Design the link between a robot arm's forearm roll joint and its wrist bend joint. Put z along the roll axis, from the elbow's centre.

At the near end, the roll drive's flange, 108 mm across, seats at z 117 with eight M4 screws on a 98 mm circle and one 3.5 mm pin on the same circle. Its body, at most 88 mm thick, goes into the link, and with its cables reaches z 205. At the far end the bend axis crosses at z 500, at right angles. There a torque sensor, 64 mm in diameter, meets the link 56 mm to one side of the roll axis. It has six M4 threads and one 4 mm locating pin on a 55 mm circle, so the screws come from inside the link. The wrist's ring, 100 mm across, turns in front of the link 66 mm from the roll axis, and the link must clear it.

The harness runs through, and parts at a plug block of 22 × 22 × 28 mm at z 243, which a fitter must reach. There the link bends with up to 100 N m; the roll joint twists it with 70 N m at peak. Keep it light. Fifty a year.

The link has to be hollow for drive and harness, and light because the elbow lifts it. I cast it in A356 in sand round one core, with walls of about 5 mm, and mill the seats. It tapers from 58 mm radius over the drive to 38 mm near the wrist, and ends in a cross drum of 50 mm radius.

The sensor's screws go in from inside, so the drum is open on the side opposite the sensor. A long driver passes straight across, and a light cover closes the opening.

For the plugs I mill a flat 28 mm from the axis, 97 mm long, which opens the tube at z 243. Four lugs inside carry M3 threads for a hatch. This is the weakest section. In bending it still has about 550,000 mm⁴, so 100 N m gives 8 MPa. Twisting is worse: taken as a fully open section, 70 N m gives some 42 MPa. The closed tube at both ends reduces that, and the heat-treated alloy bears it.

The part in FreeCAD (millimetres):

```python
"""Forearm."""

import FreeCAD as App
import Part
from FreeCAD import Vector

PITCH = {3: 0.5, 4: 0.7}
CLEARANCE = {4: 4.5}
SLIP = 0.05  # by which the sensor's bore is wider than the sensor
LEAD_IN = 0.5

FOREARM = 500
SENSOR_D, SENSOR_H = 64, 10
FLOOR_H, FLOOR_HOLE = 8, 42
LINK_M, LINK_COUNT, LINK_CIRCLE, LINK_PHASE = 4, 6, 55, 6
PIN_ANGLE = 216
LINK_PIN_HOLE = 4.02  # its pin clocks a link on its sensor
PIN_D, PIN_LENGTH = 3.5, 16
FLANGE_H, PILOT_D, SEAT = 14, 88, 9
MOUNT_M, MOUNT_LENGTH, MOUNT_COUNT, MOUNT_CIRCLE, MOUNT_PHASE = 4, 12, 8, 98, 22.5
MOUNT_PIN_ANGLE = 90
SEAM = 1
MOUTH = 88
WALL, STOCK, CORE_PRINT = 6, 2, 30
ROLL_Z = 103
BEND_X = -66
FOREARM_TUBE = [(59, 108), (55, 150), (48.5, 227), (43.5, 302), (39.5, 377), (38, 440), (38, 500)]
WRIST_DRUM = [(-72, 500, 0, 50), (90, 503, 0, 50)]
BLEND = 9
CAP_X, CAP_Z, CAP_TILT, CAP_RADIUS = 39, 502, 9, 49.5
CAP_INSET = 9.5
CAP_SCREW_M = 3
HATCH_X, HATCH_Z, HATCH_CORNER = 28, (195, 292), 4
HATCH_SCREWS = [(y, z) for y in (-28, 28) for z in (218, 269)]


def pos(x, y, z):
    return App.Placement(Vector(x, y, z), App.Rotation())


def rot(axis, angle):
    return App.Placement(Vector(0, 0, 0), App.Rotation(axis, angle))


FLIP = rot(Vector(1, 0, 0), 180)


def placed(shape, at):
    return shape.transformed(at.toMatrix())


def section(points):
    """Half the section of a round piece, from (diameter, z); a third number chamfers that corner."""
    plain, out = [Vector(p[0] / 2, 0, p[1]) for p in points], []
    for k, (p, here) in enumerate(zip(points, plain)):
        if len(p) == 3:
            for near in (plain[k - 1], plain[(k + 1) % len(plain)]):
                way = near - here
                out.append(here + way * (p[2] / way.Length))
        else:
            out.append(here)
    return Part.Face(Part.makePolygon(out + [out[0]]))


def turned(points, at):
    return placed(section(points).revolve(Vector(0, 0, 0), Vector(0, 0, 1), 360), at)


def bolt_circle(count, circle, phase, z=0):
    return [rot(Vector(0, 0, 1), phase + 360 * k / count) * pos(circle / 2, 0, z) for k in range(count)]


def hole(at, d, depth):
    return placed(Part.makeCylinder(d / 2, depth, Vector(0, 0, -depth)), at)


def tapped(at, m, depth):
    """A blind thread, with the tap drill's run-out and point under it."""
    core, end = round(m - PITCH[m] + 0.01, 1), depth + 2 * PITCH[m]
    return turned([(0, 0), (m, 0), (m, -depth), (core, -depth), (core, -end), (0, -end - 0.3 * core)], at)


def slant(x, z, tilt):
    """A place that faces tilt degrees from +x toward +z."""
    return App.Placement(Vector(x, 0, z), App.Rotation(Vector(0, 1, 0), 90 - tilt))


def through_rings(rings, less=0):
    wires = []
    for x, z, tilt, r in rings:
        circle = Part.Circle(Vector(0, 0, 0), Vector(0, 0, 1), r - less).toShape()
        wires.append(Part.Wire([placed(circle, slant(x, z, tilt))]))
    return Part.makeLoft(wires, True)


def waisted(points, less=0):
    """A round body along z whose outline flows through (radius, z)."""
    line = [Vector(r - less, 0, z) for r, z in points]
    skin = Part.BSplineCurve()
    skin.interpolate(line)
    ends = Part.makePolygon([line[-1], Vector(0, 0, line[-1].z), Vector(0, 0, line[0].z), line[0]])
    face = Part.Face(Part.Wire([skin.toShape()] + ends.Edges))
    return face.revolve(Vector(0, 0, 0), Vector(0, 0, 1), 360)


def behind(solid, at):
    """What lies on the -z side of a place."""
    size = 1200
    return solid.common(placed(Part.makeBox(size, size, size, Vector(-size / 2, -size / 2, -size)), at))


# Where the casting takes the roll drive
roll = App.Placement(Vector(0, 0, ROLL_Z), App.Rotation(Vector(1, 0, 0), 180))
roll_face, roll_depth = -FLANGE_H, 12
roll_cut = [(0, roll_face), (PILOT_D + 1, roll_face), (PILOT_D, roll_face - LEAD_IN),
            (PILOT_D, roll_face - roll_depth - 1), (0, roll_face - roll_depth - 1)]
roll_core = [(0, roll_face - roll_depth - 3), (PILOT_D - 2 * STOCK, roll_face - roll_depth - 3),
             (PILOT_D - 2 * STOCK, roll_face + CORE_PRINT), (0, roll_face + CORE_PRINT)]

# Where the casting is screwed to the torque sensor of the bend drive
bend = slant(BEND_X, FOREARM, 0)
top, back, pilot = SENSOR_H, SENSOR_H + FLOOR_H, SENSOR_D + SLIP
bend_cut = [(0, SEAM), (MOUTH, SEAM), (MOUTH, top - 4), (pilot, top - 4, LEAD_IN), (pilot, top), (FLOOR_HOLE, top),
            (FLOOR_HOLE, back), (SENSOR_D + 2, back), (SENSOR_D + 2, back + 4), (0, back + 4)]
bend_core = [(0, SEAM - CORE_PRINT), (MOUTH - 2 * STOCK, SEAM - CORE_PRINT),
             (MOUTH - 2 * STOCK, top - 4 - STOCK), (pilot - 2 * STOCK, top - 4 - STOCK),
             (pilot - 2 * STOCK, top - STOCK), (FLOOR_HOLE - 2 * STOCK, top - STOCK),
             (FLOOR_HOLE - 2 * STOCK, back + 6), (0, back + 6)]

cap = slant(CAP_X, CAP_Z, CAP_TILT)
cap_screws = [cap * at for at in bolt_circle(4, 2 * (CAP_RADIUS - CAP_INSET), 45)]

# The skin, blended where the tube meets the drum
skin = waisted(FOREARM_TUBE).fuse(through_rings(WRIST_DRUM))
meeting = [e for e in skin.Edges if abs(e.CenterOfMass.x) < 45 and e.CenterOfMass.z > 440]
skin = skin.makeFillet(BLEND, meeting)

# The sand core: the room, less the lugs for the screws, with a print through each opening
core = behind(waisted(FOREARM_TUBE, WALL - 1), roll * pos(0, 0, roll_face - roll_depth))
core = core.fuse(behind(through_rings(WRIST_DRUM, WALL - 1), bend * pos(0, 0, back + STOCK) * FLIP))
core = behind(core, cap * pos(0, 0, 4))
core = core.fuse(placed(Part.makeCylinder(CAP_RADIUS - WALL - 5, CORE_PRINT - 3, Vector(0, 0, 3)), cap))
lug_sides = Part.makePolygon([Vector(0, 6, 0), Vector(34, 6, 0), Vector(34, -6, 0), Vector(0, -6, 0)])
lug_end = Part.Arc(Vector(0, -6, 0), Vector(-6, 0, 0), Vector(0, 6, 0)).toShape()
lug = Part.Face(Part.Wire(lug_sides.Edges + [lug_end])).extrude(Vector(0, 0, 15 + CORE_PRINT))
for at in cap_screws:
    core = core.cut(placed(lug, at * pos(0, 0, -15)))
core = core.fuse(turned(roll_core, roll))
core = core.fuse(turned(bend_core, bend))
for y, z in HATCH_SCREWS:
    core = core.cut(Part.makeBox(40, 40, 16, Vector(HATCH_X + 4 - 20, y * 1.5 - 20, z - 8)))

# Faces, bores and holes of the casting
arm = behind(skin, roll * pos(0, 0, roll_face))
arm = behind(arm, bend * pos(0, 0, SEAM) * FLIP)
arm = behind(arm, cap)
arm = arm.cut(core)

tools = [turned(roll_cut, roll)]
# How deep the threads for the gear case's screws go
mount_depth = MOUNT_LENGTH - (FLANGE_H - SEAT) + 2
for at in bolt_circle(MOUNT_COUNT, MOUNT_CIRCLE, MOUNT_PHASE, roll_face):
    tools.append(tapped(roll * at, MOUNT_M, mount_depth))
case_pin = rot(Vector(0, 0, 1), MOUNT_PIN_ANGLE) * pos(MOUNT_CIRCLE / 2, 0, roll_face)
tools.append(hole(roll * case_pin, PIN_D, PIN_LENGTH / 2 + 1))

tools.append(turned(bend_cut, bend))
for at in bolt_circle(LINK_COUNT, LINK_CIRCLE, LINK_PHASE, SENSOR_H):
    tools.append(hole(bend * at * FLIP, CLEARANCE[LINK_M], FLOOR_H))
link_pin = rot(Vector(0, 0, 1), PIN_ANGLE) * pos(LINK_CIRCLE / 2, 0, SENSOR_H)
tools.append(hole(bend * link_pin * FLIP, LINK_PIN_HOLE, FLOOR_H + STOCK))

for at in cap_screws:
    tools.append(tapped(at, CAP_SCREW_M, 8.5))

hatch_room = Part.makeBox(40, 120, HATCH_Z[1] - HATCH_Z[0], Vector(HATCH_X, -60, HATCH_Z[0]))
corners = [e for e in hatch_room.Edges if e.CenterOfMass.x < HATCH_X + 1 and e.Length > 110]
tools.append(hatch_room.makeFillet(HATCH_CORNER, corners))
for y, z in HATCH_SCREWS:
    tools.append(tapped(pos(0, y, 0) * slant(HATCH_X, z, 0), CAP_SCREW_M, 8.5))

for tool in tools:
    arm = arm.cut(tool)

result = arm.removeSplitter()
Part.show(result)
```
